A welded stand carries a robot on two parallel beams, and this is one of them; 1,600 are needed a year. Measured from the robot's centre, the beam's inner side lies 125 mm out, where cross members 120 mm high butt against it, and the stand's outer faces are 180 mm out and 255 mm along each way, where a 6 mm cap is welded over each end of the beam. The robot's foot rests on top and needs M16 bolts 148 mm out and 148 mm along each way, and a 10 mm dowel 145 mm out and 112 mm along. Legs stand underneath, 120 mm below the foot and 200 to 255 mm along, and a separate bar of 40 by 12 mm backs the seat from below. The robot's peak moment of 5 kN m pulls each of two bolts with 7.8 kN; nuts are fitted from the side.

Channel of 120 by 55 by 6 mm gives the seat, the height and a flat back for the cross members in one sawn length of 498 mm. S235 welds easily. I turn the open side outward, so a spanner reaches the nuts.

The bolt holes lie 23 mm from the channel's back, or 17 mm from the inside of its web. Alone, the flange would bend too far: 7,800 × 17 / (64 × 6² / 6) = 345 MPa over a strip about 64 mm wide, above the steel's 235. The 12 mm bar underneath takes that bending at about 86 MPa, so the channel can stay light.

The holes are 18 mm for the M16 bolts and 10 mm, reamed to H7, for the pressed dowel. They are drilled in a jig after the stand is welded, because weld shrinkage would otherwise move them against the robot's foot.

CAD program (build123d, mm):

```python
"""Cross beam, along z from one end. x points up, y outward; the robot's centre is at y = -125, z = 249, and its foot rests at x = 60."""

import math
from functools import cache
from build123d import *

SIDES = {"+x": (1, 0, 0), "-x": (-1, 0, 0), "+y": (0, 1, 0), "-y": (0, -1, 0), "+z": (0, 0, 1), "-z": (0, 0, -1)}


def point(axis, level, u, v):
    """The point at that level along an axis; u and v are the two other coordinates, in the order x, y, z."""
    return Vector({"x": (level, u, v), "y": (u, level, v), "z": (u, v, level)}[axis[-1]])


def polar(radius, angle, centre=(0, 0)):
    return centre[0] + radius * math.cos(math.radians(angle)), centre[1] + radius * math.sin(math.radians(angle))


def bearing_of(a, b):
    """The angle at which b lies, seen from a."""
    return math.degrees(math.atan2(b[1] - a[1], b[0] - a[0]))


def place(side, level, spot=(0, 0), angle=0):
    """A place on a face that looks to that side: its z stands out of the face, and its x lies at the angle."""
    return Plane(point(side, level, *spot), x_dir=point(side, 0, *polar(1, angle)), z_dir=SIDES[side]).location


def on(side, level, spots):
    return [place(side, level, spot) for spot in spots]


def box(u0, u1, v0, v1, r=0):
    """Corners (u, v, radius) of a rectangle."""
    return [(u0, v0, r), (u1, v0, r), (u1, v1, r), (u0, v1, r)]


CLEARANCE = {3: 3.4, 4: 4.5, 5: 5.5, 6: 6.6, 8: 9, 10: 11, 12: 13.5, 16: 18}
PEDESTAL_X, PEDESTAL_Y = 180, 255  # half sizes
BEAM_H = 120
CHANNEL_FLANGE = 55
CHANNEL_T = 6
CROSS_BEAM_L, SIDE_BEAM_L = 2 * (PEDESTAL_Y - CHANNEL_T), 2 * (PEDESTAL_X - CHANNEL_FLANGE)
FOOT_PITCH = 296
FOOT_DOWELS = [(s * 145, s * 112) for s in (-1, 1)]
FOOT_DOWEL_D = 10


def outline(axis, level, runs):
    """A face from (start, middle, end) arcs, or single corners, joined by straight lines."""
    runs = [[point(axis, level, *p) for p in run] for run in runs]
    edges = []
    for run, after in zip(runs, runs[1:] + runs[:1]):
        if len(run) == 3:
            edges.append(Edge.make_three_point_arc(*run))
        edges.append(Edge.make_line(run[-1], after[0]))
    return Face(Wire(edges))


def section(axis, level, corners, inset=0):
    """A face across an axis through corners (u, v, radius), counter-clockwise, drawn in by inset."""
    runs = []
    for before, corner, after in zip(corners[-1:] + corners[:-1], corners, corners[1:] + corners[:1]):
        way_in = bearing_of(before, corner)
        turn = (bearing_of(corner, after) - way_in + 180) % 360 - 180
        half, hand = math.radians(turn / 2), math.copysign(1, turn)
        tip = polar(inset / math.cos(half), way_in + turn / 2 + 90, corner)
        if len(corner) == 2 or not corner[2]:
            runs.append([tip])
            continue
        r = max(corner[2] - hand * inset, corner[2] / 2)
        centre = polar(r / math.cos(half), way_in + turn / 2 + 90 * hand, tip)
        runs.append([polar(r, way_in - 90 * hand + turn * k, centre) for k in (0, 0.5, 1)])
    return outline(axis, level, runs)


def prism(axis, start, end, corners, mode=Mode.ADD):
    extrude(section(axis, start, corners), end - start, dir=SIDES["+" + axis], mode=mode)


def bore(places, d, depth, start=0, mode=Mode.SUBTRACT):
    """A flat-bottomed round cut at each place, from start to depth below it."""
    with Locations(*[at * Pos(0, 0, -start) for at in places]):
        Cylinder(d / 2, depth - start, align=(Align.CENTER, Align.CENTER, Align.MAX), mode=mode)


def channel(width, length):
    """Channel steel along z, its back on y = 0 and its flanges toward +y."""
    prism("z", 0, length, box(-width / 2, width / 2, 0, CHANNEL_FLANGE))
    prism("z", 0, length, box(-width / 2 + CHANNEL_T, width / 2 - CHANNEL_T, CHANNEL_T, CHANNEL_FLANGE), Mode.SUBTRACT)


BEAM_HOLES = [(CROSS_BEAM_L + s * FOOT_PITCH) / 2 for s in (-1, 1)]
BEAM_HOLE_Y = FOOT_PITCH / 2 - SIDE_BEAM_L / 2
BEAM_DOWEL = FOOT_DOWELS[1][0] - SIDE_BEAM_L / 2, FOOT_DOWELS[1][1] + CROSS_BEAM_L / 2


@cache
def make_cross_beam():
    with BuildPart() as part:
        channel(BEAM_H, CROSS_BEAM_L)
        bore(on("+x", BEAM_H / 2, [(BEAM_HOLE_Y, z) for z in BEAM_HOLES]), CLEARANCE[16], CHANNEL_T)
        bore([place("+x", BEAM_H / 2, BEAM_DOWEL)], FOOT_DOWEL_D, CHANNEL_T)
    return part.part


result = make_cross_beam()
```
